Each of three low-voltage terminals on a transformer needs a conductor through the tank wall. Distances run along its axis from the wall's outer face. Epoxy is cast round it from 38 mm inside to 44 mm outside. Inside, under hot oil, a braid end 5 mm thick with a 17 mm hole seats 52.5 mm in; an M16 nut 14.8 mm high and a 4 mm spring washer clamp it, and on one terminal a 7 mm spacer is added. Outside, the customer's connector screws onto a 1-14 UNS thread and needs 42 mm of it clear of the epoxy. It carries 208 A continuously and 10.9 kA in a short circuit. 3,600 a year.

The connector's 1-14 thread sets the main diameter at 25.4 mm, so the conductor is turned from copper bar of about that size, in one piece without an inner joint.

Inside, it steps down to M16. The step is the braid's contact face, 52.5 mm in, so the current doesn't rely on the thread. The M16 end is 35 mm long: the deepest stack, with the spacer, takes 7 + 5 + 4 + 14.8 = 30.8 mm. Outside, the stud ends 100 mm from the wall; its thread starts 8 mm clear of the epoxy and leaves 48 mm for the connector.

A waist, 20.4 mm across and 18 mm long, lies within the epoxy and locks the stud against pull. It is the smallest section that carries the current: 208 / 327 = 0.64 A/mm².

The waist is round, so it doesn't lock the stud against turning. With the waist alone, only the epoxy's bond would resist the torque of the M16 nut and of the customer's connector. A straight knurl is therefore cut into the 25.4 mm diameter, from 26 to 38 mm outside the wall's face, where the epoxy covers it. It has 50 grooves, 0.6 mm deep and 1.2 mm wide, so 50 × 1.2 × 12 = 720 mm² of epoxy must shear before the stud turns. At 80 N m, a firm torque for an M16 thread in copper, that is 80,000 / (720 × 12.7) = about 9 MPa, a fraction of a cast epoxy's strength.

The model, in CadQuery:

```python
"""LV stud. The waist keys it in the resin against pull, and the knurl against turning."""

import cadquery as cq

TANK_D = 470
PLATE_T = 5
WALL_T = 4
UNS_1 = (25.4, 25.4 / 14)
M16 = (16, 2)
LV_TIP = 100
LV_WAIST = (-30, -12)
LV_KNURL, KNURL_GROOVES, KNURL_DEPTH = (26, 38), 50, 0.6
LV_INNER_L = 35
INSERT_PROUD = 1
CORE_Y = (PLATE_T + TANK_D - WALL_T) / 2
FORMER_Y = 178
BUILD = {"former": 3, "inner LV": 12, "inner duct": 4, "inner barrier": 3, "HV": 42, "outer duct": 4, "outer barrier": 3, "outer LV": 12, "wrap": 1}
INSIDE = {name: sum(list(BUILD.values())[:k]) for k, name in enumerate(BUILD)}
LEAD_T = 4
FRONT_BULGE, REAR_BULGE = {"inner LV": 2 * LEAD_T, "outer LV": 2 * LEAD_T}, {"HV": 4}


def threaded(thread, tip, shoulder):
    """The outline of a threaded end: the chamfer at its tip and the relief at its shoulder."""
    r, pitch = thread[0] / 2, thread[1]
    root, way = round(r - 0.7 * pitch, 2), 1 if shoulder > tip else -1
    relief = shoulder - way * round(1.6 * pitch, 1)
    return [(root, tip), (r, tip + way * (r - root)), (r, relief - way * (r - root)), (root, relief), (root, shoulder)]


def half_section(*points):
    """A turned piece's outline as (radius, z)."""
    return cq.Workplane("XZ").polyline(points).close()


def coil_reach(layer, share):
    """How far a layer lies out from the former's bore at the sides, in front and behind; share: from 0 at its inside to 1 at its outside."""
    under = list(BUILD)[:list(BUILD).index(layer)]
    return [INSIDE[layer] + sum(bulge.get(name, 0) for name in under) + share * (BUILD[layer] + bulge.get(layer, 0)) for bulge in ({}, FRONT_BULGE, REAR_BULGE)]


def lead_y(layer, start):
    """The middle of the bar on the first or last turn of an LV winding, from the coil's axis."""
    return -FORMER_Y / 2 - (coil_reach(layer, 0)[1] + LEAD_T / 2 if start else coil_reach(layer, 1)[1] - LEAD_T / 2)


LV_SHOULDER_Y = CORE_Y + lead_y("outer LV", False) + LEAD_T / 2
LV_SHOULDER = -LV_SHOULDER_Y - INSERT_PROUD


def waist(r, low, high):
    return [(r, low), (r - 2.5, low + 5), (r - 2.5, high - 5), (r, high)]


r, end = UNS_1[0] / 2, LV_SHOULDER - LV_INNER_L
stud = half_section(
    (0, end), *threaded(M16, end, LV_SHOULDER), (r - 0.3, LV_SHOULDER), (r, LV_SHOULDER + 0.3), *waist(r, *LV_WAIST),
    (r, LV_TIP - 1.5), (r - 1.5, LV_TIP), (0, LV_TIP),
).revolve(360, (0, 0), (0, 1))

# Straight knurl: square cutters with a corner toward the axis leave V-grooves
grooves = cq.Workplane("XY").workplane(offset=LV_KNURL[0]).polarArray(r, 0, 360, KNURL_GROOVES).polygon(4, 2 * KNURL_DEPTH).extrude(LV_KNURL[1] - LV_KNURL[0])
stud = stud.cut(grooves)

result = stud
```
